The controls of a mains-powered welding carriage sit on a plate over an opening in its cast deck. Positions are in mm from the plate's centre, x right and y forward.

- Opening: 144 × 100. The deck around it is 173 wide over its edges, which are rounded by 3. M4 threads at (±79, ±53).
- Lamp, M10, at (−50, 18).
- Toggle switches, M6, at (−58, −4) and (−49, −24).
- Potentiometer, M9, at (−5, −11).
- Fuse holder, M12, at (19, −4).
- Supply inlet, 24 mm body, at (48, −21), with two M3 screws on radius 19.5 at 39° and 219°.
- Pressed M4 earth stud at (62, 15).

The plate must cover the opening against dust, take the push of plugging in, and not rust. A fitter lifts it off to reach the wiring. 3,000 a year.

Everything here is a flat outline with round holes, so I laser cut it and need no tool. The sheet is 1.5 mm 5052 aluminium, which doesn't rust where paint chips and is thin enough for the fittings' short threads.

At 168 × 118 mm it laps the opening by 12 mm at the sides and 9 mm at front and rear. That keeps dust out and leaves room for the four 4.5 mm screw holes. The corners have a 3 mm radius.

Holes for the threaded fittings are 0.3 mm over their threads, and the inlet has 24.4 mm. The earth stud's hole is 4 mm, for a press fit. The sheet is painted, but the place under the earth lug stays bare, so the lug touches metal.

The model, in build123d:

```python
"""Panel. The origin lies 65 mm forward of the plate's centre, on its underside."""

from math import cos, radians, sin
from build123d import *

SIDES = (-1, 1)


def polar(radius, angle):
    return radius * cos(radians(angle)), radius * sin(radians(angle))


PANEL_Y, PANEL_WIDTH, PANEL_LENGTH, PANEL_THICK = -65, 168, 118, 1.5
PANEL_POINTS = [(a * 79, PANEL_Y + b * 53) for a in SIDES for b in SIDES]
PANEL_EARTH = (62, -50)
LAMP, POWER, DIRECTION, SPEED, SOCKET = (-50, -47), (-58, -69), (-49, -89), (-5, -76), (48, -86)
FUSE = (19, -69)
SOCKET_SCREWS = [polar(19.5, a) for a in (39, 219)]

holes = [*((p, 4.5) for p in PANEL_POINTS), (PANEL_EARTH, 4), (LAMP, 10.3), (POWER, 6.3), (DIRECTION, 6.3), (SPEED, 9.3), (FUSE, 12.3), (SOCKET, 24.4),
         *(((SOCKET[0] + x, SOCKET[1] + y), 3.4) for x, y in SOCKET_SCREWS)]
with BuildPart() as panel:
    with BuildSketch():
        with Locations((0, PANEL_Y)):
            RectangleRounded(PANEL_WIDTH, PANEL_LENGTH, 3)
        for at, d in holes:
            with Locations(at):
                Circle(d / 2, mode=Mode.SUBTRACT)
    extrude(amount=PANEL_THICK)

result = panel.part
```
